Three regulators on an upright supply board each shed up to 6 W and may run 50 K above the air, which a fan draws upwards past them. Each needs its own cooler, 6,000 a year in all.

The cooler stands on the board, held by two M3 screws that come through it, one at the datum and one 20 mm above. The regulator, a TO-220 with a 10 mm wide body, lies on the cooler's other face with its M3 screw 17 below the datum. Its leads bend down into the board 32.5 below the datum and must not touch the cooler. Neighbours leave 64 mm of width, and a fan leaves 29 of height off the board.

Air rises along the board, so upright fins on a flat base suit it, and that is a shape with one constant section. It is extruded in aluminium 6063, sawn to 60 mm, drilled and tapped in a jig and black anodised.

The base is 60 wide and 5 thick, enough for M3 threads from either side. Six fins, 2 thick, rise to 27. The middle pair stands 18 apart and leaves a channel for the regulator and its screw; the others leave gaps of 7.5, wide enough for a sturdy die.

The fins' flanks give 6 × 2 × 22 × 60 = 15,800 mm². Even at a weak 10 W/m²K, 6 W then warm the cooler by 6 / (10 × 0.0158) = 38 K.

Its lower end lies 30 below the datum, so the leads pass 2 mm clear of it.

CAD program (FreeCAD, mm):

```python
"""Heat sink."""

import FreeCAD as App
import Part
from FreeCAD import Vector

SINK_W, SINK_L, SINK_H, SINK_BASE, SINK_FINS, SINK_FIN = 60, 60, 27, 5, (10, 19.5, 29), 2
SINK_HOLES = (0, 20)
REGULATOR_Y = -17

base = Part.makeBox(SINK_W, SINK_L, SINK_BASE, Vector(-SINK_W / 2, -SINK_L / 2, 0))
fins = [
    Part.makeBox(SINK_FIN, SINK_L, SINK_H, Vector(side * x - SINK_FIN / 2, -SINK_L / 2, 0))
    for x in SINK_FINS
    for side in (-1, 1)
]
holes = [
    Part.makeCylinder(1.5, SINK_BASE, Vector(0, y, 0))  # tapped M3
    for y in (REGULATOR_Y, *SINK_HOLES)
]
sink = base.multiFuse(fins).cut(holes).removeSplitter()

result = sink
Part.show(result)
```
